A ball carriage is open underneath, along both sides of its rail. This part closes that gap against chips and keeps the grease in. Heights are from the rail's foot, y from its centre, x from the carriage's middle.

The rail's flank stands at y 13. The steel leg is 72 long and has a slot 2.5 wide and 2.4 deep at y 18, opening downward at height 7.1. Plastic caps carry on at the same height to x 46.2. Each has a dovetail pocket ending there at y 18, 1.4 wide at the mouth, 2.6 at the top, 1.4 high and 2 long. The caps' side walls are at y 19.5. The wiper's back is at x 46.7, and its lip leans out to x 48.2 at the rail.

The machine bed may rise to height 5. It slides at 3 m/s in oil and grease at up to 80 °C, and drag should stay low. There are no screws to spare for it.

Oil, grease and a bending lip call for rubber, and NBR stands the oil. The seal is a strip 1 mm thick, so it ends at height 6.1, clear of the bed.

No screws are needed. A rib along the top is 3.1 wide at its middle and is squeezed into the 2.5 slot, 0.3 at each side. Beyond the steel, a dovetail lug at each end hooks into the plastic cap; the fitter stretches the strip to get it in.

The lip slants down toward the rail and presses only 0.15 on it. A small groove thins it at the root so that it bends, which keeps drag low. The strip's ends are cut to the slope of the wiper's back, so the corners are closed too.

It is moulded with the parting along the rib, so no flash forms on the lip.

CAD program (FreeCAD, mm):

```python
"""Side seal. Runs from wiper to wiper. Its rib is squeezed into the leg's slot, its lugs hook into the end pieces, and its slanted lip bends on the steel rail.
The strip's origin is at the carriage's middle, 18 from the rail's centre and 7.1 above the rail's foot: Z = 0 is the strip's top, and the rail lies toward -Y."""

import FreeCAD as App
import Part
from FreeCAD import Vector

LENGTH = 72
RAIL_HEAD = 13
ROW_Y = 13
TURN_R = 5
TURN_Y = ROW_Y + TURN_R
END_T = 12.7
PLAY = 0.2
WIPER_W = 39
WIPER_SEAT = 2.5
WIPER_T = 2.7
LIP_L = 1.5
LIP_T = 0.5
LIP_GROOVE = 0.3
LIP_PRESS = 0.2
BEAD_H = 0.7
SEAL_T = 1
SEAL_Y = WIPER_W / 2
SEAL_PRESS = 0.15
SEAL_LIP = 0.65
SEAL_ROOT = 0.5
SLOT_W = 2.5
RIB_W = 2
RIB_H = 1.7
RIB_GRIP = 0.3
LUG_W, LUG_NECK, LUG_H, LUG_L = 2.6, 1.4, 1.4, 2


def both_sides(half):
    return half + [(-y, z) for y, z in reversed(half)]


def extrude_yz(points, length):
    """A profile of (y, z) points at X = 0, extruded along X."""
    corners = [Vector(0, y, z) for y, z in points]
    return Part.Face(Part.makePolygon(corners + corners[:1])).extrude(Vector(length, 0, 0))


def seal_lug():
    """A dovetail on top of the side seal, about the middle of its rib. It ends at X = 0, the floor of the wiper's seat."""
    return extrude_yz(both_sides([(LUG_NECK / 2, -PLAY), (LUG_NECK / 2, 0), (LUG_W / 2, LUG_H)]), -LUG_L)


flank, heel, floor = RAIL_HEAD - TURN_Y, SEAL_Y - PLAY - TURN_Y, LENGTH / 2 + END_T - WIPER_SEAT
tip, root, front = flank - SEAL_PRESS, flank - SEAL_PRESS + SEAL_LIP, floor + WIPER_SEAT
seal = extrude_yz([(heel, -SEAL_T), (heel, 0), (root, 0), (tip, -SEAL_LIP), (tip, -SEAL_T), (root, -SEAL_ROOT), (root + LIP_GROOVE, -SEAL_T)], front)

# the end lies against the back of the wiper and of its lip
slab = front - WIPER_T + BEAD_H
outline = [Vector(x, y, 0) for x, y in [(0, heel), (0, flank - LIP_PRESS), (front - LIP_T, flank - LIP_PRESS), (slab, flank + LIP_L), (slab, heel)]]
seal = seal.common(Part.Face(Part.makePolygon(outline + outline[:1])).extrude(Vector(0, 0, -SEAL_T)))

rib = extrude_yz(both_sides([(RIB_W / 2, 0), (SLOT_W / 2 + RIB_GRIP, RIB_H / 2), (RIB_W / 2, RIB_H)]), LENGTH / 2 - PLAY)
lug = seal_lug().translated(Vector(floor, 0, 0))
seal = seal.multiFuse([rib, lug]).removeSplitter()
seal = seal.fuse(seal.mirror(Vector(0, 0, 0), Vector(1, 0, 0))).removeSplitter()

result = seal
Part.show(result)
```
